- This part joins one arm of a quadcopter to its body.
- Datum: r is the distance from the craft's centre along the arm, z the height from the arm's axis.
- Two frame plates lie at z = ±22. Each has 4.5 mm holes at r = 111.5 and 144.5, 12 mm either side of the arm.
- The arm's tube is 30 mm outside and starts at r = 170.5. It has an upright 3 mm cross hole at r = 185.5.
- A rotor at r = 600 lifts with up to 80 N.
- The arm's leads pass through the middle, with a plug of 10.2 × 5.2 mm.
- A 4 mm parachute cord loops round the part at r = 159; its opening load isn't yet known.
- Outdoors, salt air.
- Four per craft, 160 a year.

The rotor's moment has to pass from a round tube into two flat plates. I turn the block from 6061 bar, so that socket and cable bore share one axis, then mill four flats.

Two flanges, 7 mm thick and 33 mm from centre to centre, fill the 44 mm between the plates and take eight M4 threads. The moment about the inner flange, 80 N × 0.489 m, gives about 1,180 N at the outer one, or 590 N for each of two screws. The drilled holes stop 1 mm short of the 29.4 mm cable bore.

The socket is 30 mm deep and bored 30.1, which leaves a thin glue gap; a 3 mm cross pin backs the bond. At the pin's hole the 34 mm barrel sees about 25 MPa, before a notch factor of 3. Beyond the flanges the barrel is plain and round for the cord, whose shock is to be tested.

The part in FreeCAD (millimetres):

```python
"""Root block. x runs outward along the arm from the block's inner face, at r = 108; z is the height from the arm's axis."""

import FreeCAD as App
import Part
from FreeCAD import Vector

PITCH = {3: 0.5, 4: 0.7, 5: 0.8}
LEAD_IN = 0.5
SOCKET_D, SOCKET_BORE = 34, 30.1
INNER_TUBE_R = 170.5
INNER_PIN_X = 15
CROSS_PIN_D = 3
ROOT_R, ROOT_L, ROOT_BORE, ROOT_SEAT_X = 108, 92, 29.4, 62
ROOT_FLANGE_D, ROOT_FLANGE_T, ROOT_W, ROOT_H = 54, 7, 35, 44
ROOT_FLANGE_X, ROOT_SCREW_Y = (3.5, 36.5), 12
ROOT_THREAD, ROOT_DRILLED = 8, 10.2
ROOT_PIN_X = INNER_TUBE_R + INNER_PIN_X - ROOT_R
FAR = 1000


def chamfered(points):
    """Corners (radius, length) of a turned outline; a third figure chamfers that corner."""
    out = []
    for k, (r, s, *size) in enumerate(points):
        if not size:
            out.append((r, s))
            continue
        for other in (points[k - 1], points[(k + 1) % len(points)]):
            way = Vector(other[0] - r, other[1] - s, 0).normalize() * size[0]
            out.append((round(r + way.x, 4), round(s + way.y, 4)))
    return out


def turn(points):
    """Revolves a half section (radius, length) about x."""
    corners = [Vector(s, r, 0) for r, s in chamfered(points)]
    face = Part.Face(Part.makePolygon(corners + corners[:1]))
    return Part.makeSolid(face.revolve(Vector(0, 0, 0), Vector(1, 0, 0), 360))


def drill(shape, places, d, depth):
    """Holes that go down from each place, a point and the way it faces."""
    return shape.cut([Part.makeCylinder(d / 2, depth, origin, -way) for origin, way in places])


def tap(shape, places, d, thread, drilled):
    shape = drill(shape, places, d, thread)
    return drill(shape, places, d - PITCH[d], drilled)


def through(shape, places, d, length=FAR):
    return shape.cut([Part.makeCylinder(d / 2, length, Vector(x, y, z - length / 2)) for x, y, z in places])


ROOT_STEPS = [(x + side * ROOT_FLANGE_T / 2) for x in ROOT_FLANGE_X for side in (-1, 1)]
ROOT_SECTION = [(ROOT_BORE / 2, 0, LEAD_IN), (ROOT_FLANGE_D / 2, 0), (ROOT_FLANGE_D / 2, ROOT_STEPS[1]), (SOCKET_D / 2, ROOT_STEPS[1]), (SOCKET_D / 2, ROOT_STEPS[2]),
                (ROOT_FLANGE_D / 2, ROOT_STEPS[2]), (ROOT_FLANGE_D / 2, ROOT_STEPS[3]), (SOCKET_D / 2, ROOT_STEPS[3]), (SOCKET_D / 2, ROOT_L, LEAD_IN),
                (SOCKET_BORE / 2, ROOT_L, LEAD_IN), (SOCKET_BORE / 2, ROOT_SEAT_X), (ROOT_BORE / 2, ROOT_SEAT_X)]
ROOT_SCREWS = [(x, y) for x in ROOT_FLANGE_X for y in (-ROOT_SCREW_Y, ROOT_SCREW_Y)]

root = turn(ROOT_SECTION)
root = root.common(Part.makeBox(FAR, ROOT_W, ROOT_H, Vector(-FAR / 2, -ROOT_W / 2, -ROOT_H / 2)))
root = tap(root, [(Vector(x, y, side * ROOT_H / 2), Vector(0, 0, side)) for x, y in ROOT_SCREWS for side in (-1, 1)], 4, ROOT_THREAD, ROOT_DRILLED)
root = through(root, [(ROOT_PIN_X, 0, 0)], CROSS_PIN_D)

result = root
Part.show(result)
```
